- Each side of a robot's forearm has an open belt drive, and this cover closes it. Both sides take the same piece.
- Datum: middle of the forearm's cheek, x along it.
- Cheek: a flat face with round ends of R70, their centres at x = ±147. The pocket inside it has ends of R58 on the same centres.
- Threads: ten M4, 9 deep, at x = ±49 and ±147 with y = ±64.5, and at x = ±211.5 with y = 0.
- Pulleys stand up to 16.5 out of the face; the belt stays within 33 of the centreline.
- A 1 mm gasket goes under the cover, and is squeezed to 0.8.
- The forearm reaches into machine tools: coolant mist, IP54, nothing for cables or sleeves to catch on.
- Two per arm, 600 a year.

I cast the cover in A356 in sand; 600 a year won't pay for a die. It's a 4 mm flange with the cheek's outline, and on it a dome of R59 ends that rises to 23. Inside, the roof lies 19 above the sealing face. With the gasket that leaves about 3 mm over the pulleys.

The dome's width comes from the screws. They sit at 64.5, and a 9 mm countersink there just fits between the dome at 59 and the rim at 70, with about 1 mm on each side. Sunk heads leave nothing to catch a sleeve, and the top edge is rounded at R4. The dome's sides slope 5°, so the pattern draws easily.

Ten screws at no more than 98 mm along the sides keep the thin flange down on its gasket. The shape is symmetrical end to end and side to side, so one pattern and one drilling jig serve both cheeks. Only the sealing face is milled.

CAD program (FreeCAD, mm):

```python
"""Side cover."""

import math
import FreeCAD as App
import Part
from FreeCAD import Vector

DRAFT = 1.1  # on walls that leave the sand
CLEARANCE = {3: 3.4, 4: 4.5, 5: 5.5, 6: 6.6, 8: 9, 10: 11}
FORK_L = 294
FORK_R = 70
COVER_T, COVER_DOME_R, COVER_H, COVER_WALL = 4, 59, 23, 4
COVER_SCREW_R = 64.5


def slot(r, start, end, draft):
    """A slot along X, FORK_L between centres; it narrows from start to end."""
    height = end - start
    top_r = r - height * math.tan(math.radians(draft))
    x = FORK_L / 2
    profile = Part.makePolygon([
        Vector(-x, -r, start),
        Vector(-x, r, start),
        Vector(-x, top_r, end),
        Vector(-x, -top_r, end),
        Vector(-x, -r, start),
    ])
    middle = Part.Face(profile).extrude(Vector(FORK_L, 0, 0))
    ends = []
    for centre, angle in ((x, -90), (-x, 90)):
        half = Part.makeCone(r, top_r, height, Vector(0, 0, 0), Vector(0, 0, 1), 180)
        half.Placement = App.Placement(Vector(centre, 0, start), App.Rotation(Vector(0, 0, 1), angle))
        ends.append(half)
    return middle.multiFuse(ends).removeSplitter()


def round_top(shape, z, radius):
    """Fillets the edges of the top face at height z."""
    return shape.makeFillet(radius, [e for e in shape.Edges if abs(e.CenterOfMass.z - z) < 0.001])


def spun(profile):
    """A profile of (radius, height) turned about Z."""
    points = [Vector(r, 0, z) for r, z in profile]
    face = Part.Face(Part.makePolygon(points + points[:1]))
    return face.revolve(Vector(0, 0, 0), Vector(0, 0, 1), 360)


COVER_SCREWS = [*[(-FORK_L * k / 3, z) for k in range(4) for z in (-COVER_SCREW_R, COVER_SCREW_R)], (COVER_SCREW_R, 0), (-FORK_L - COVER_SCREW_R, 0)]
SIDE_COVER_HOLES = [(x + FORK_L / 2, z) for x, z in COVER_SCREWS]


def side_cover_skin():
    # the flange is cast from z = -2 and faced to z = 0
    flange = slot(FORK_R - 2 * math.tan(math.radians(DRAFT)), 0, COVER_T, DRAFT)
    dome = round_top(slot(COVER_DOME_R, COVER_T, COVER_H, 5), COVER_H, 4)
    return flange.fuse(dome).removeSplitter()


def side_cover_room():
    top = COVER_H - COVER_WALL
    return round_top(slot(COVER_DOME_R - COVER_WALL, -2, top, 5), top, 2)


cover = side_cover_skin().cut(side_cover_room())

# screw holes, countersunk to 9 across
r, sink_r = CLEARANCE[4] / 2, 9 / 2
screw = spun([(0, -1), (r, -1), (r, COVER_T - (sink_r - r)), (sink_r, COVER_T), (0, COVER_T)])
cover = cover.cut([screw.translated(Vector(x, y, 0)) for x, y in SIDE_COVER_HOLES])

result = cover.removeSplitter()
Part.show(result)
```
